Fingers must be kept out of the cooling fan at each end of a motor-driven air pump, while the fan draws its air in through the guard. Datum is the housing's rim face, with outward positive.

The rim is round, 151 mm inside and 160 mm outside. The fan sweeps 139.3 mm at its blades' corners and has a 60 mm hub. Its blades end 4 mm inside the rim, but its fixing screw stands 6 mm out. Two M4 screws come radially through the housing, opposite each other, 5 mm inside the rim, and their tips can hold your part. The next object outside is a hot air pipe, 51 mm from the rim.

Openings must stop a 12.5 mm probe. The pump shakes at 1,400 rpm, and the air is warm. Two per machine, 6,000 a year.

A bent wire guard would need many welds; at 6,000 a year one injection moulding in glass-filled PA6 is simpler.

It is a shallow dome 165 mm across and 24 mm high. Its inside clears the fan's screw by about 15 mm, and 27 mm stay free to the pipe. The wall is mostly 2.5 mm.

Two rings of slots, 24 inside and 40 outside, open about 8,000 mm², two thirds of the fan's annulus. The bars between them are 2.8 mm wide. The widest slot is 9 mm, so the 12.5 mm probe stays out. All slots run straight along the axis, so the tool needs no slides for them.

Two lugs reach 10.5 mm into the housing and take the screw tips in 4.2 mm holes, drilled after moulding. The lugs are 4.2 mm thick and lie close to the housing's wall, which leaves about 1.5 mm to the blades' corners.

The part in FreeCAD (millimetres):

```python
"""Grille."""

from math import pi, radians, tan

import FreeCAD as App
import Part
from FreeCAD import Vector

DRUM_R = 80
DRUM_OUT = 45
DRUM_WALL = 4.5
GRILLE_SCREW_X = 40

GRILLE_R, GRILLE_WALL = 82.5, 2.5
GRILLE_IN = [(GRILLE_R - GRILLE_WALL - 1, 0), (GRILLE_R - GRILLE_WALL - 1.5, 13), (GRILLE_R - 6, 15), (24, 21.5), (0, 21.5)]


def grille_moulding():
    profile = [*GRILLE_IN, (0, 24), (24, 24), (GRILLE_R - 0.5, 17), (GRILLE_R, 0)]
    wire = Part.makePolygon([Vector(x, 0, z) for x, z in profile + profile[:1]])
    body = Part.Face(wire).revolve(Vector(0, 0, 0), Vector(0, 0, 1), 360)
    rim = [
        e for e in body.Edges
        if isinstance(e.Curve, Part.Circle) and abs(e.Curve.Radius - (GRILLE_R - 0.5)) < 1e-4
    ]
    body = body.makeFillet(4, rim)

    for r0, r1, count in ((26, 45, 24), (48, 68, 40)):
        points = [Vector(r, s * (r * tan(pi / count) - 1.4), 0) for r, s in ((r0, -1), (r1, -1), (r1, 1), (r0, 1))]
        slot = Part.Face(Part.makePolygon(points + points[:1])).extrude(Vector(0, 0, 30))
        slots = [slot.rotated(Vector(0, 0, 0), Vector(0, 0, 1), i * 360 / count) for i in range(count)]
        body = body.cut(slots)

    # two lugs reach into the crankcase
    x, y = 12 / 2, 4.2 / 2
    draft = 27 * tan(radians(0.6))
    lug = Part.makeWedge(-x, 0, -y, -y + draft, -x + draft, x, 27, y, y - draft, x - draft)
    lug = lug.rotated(Vector(0, 0, 0), Vector(1, 0, 0), -90)  # narrow end down
    lug_y = DRUM_R - DRUM_WALL - 5 / 2
    lugs = [lug.translated(Vector(0, s * lug_y, 16.5)) for s in (-1, 1)]
    return body.multiFuse(lugs)


# for the tips of two screws in the crankcase
grille_holes = Part.makeCylinder(
    4.2 / 2,
    2 * (DRUM_R - DRUM_WALL),
    Vector(0, -(DRUM_R - DRUM_WALL), GRILLE_SCREW_X - DRUM_OUT),
    Vector(0, 1, 0),
)

result = grille_moulding().cut(grille_holes)
Part.show(result)
```
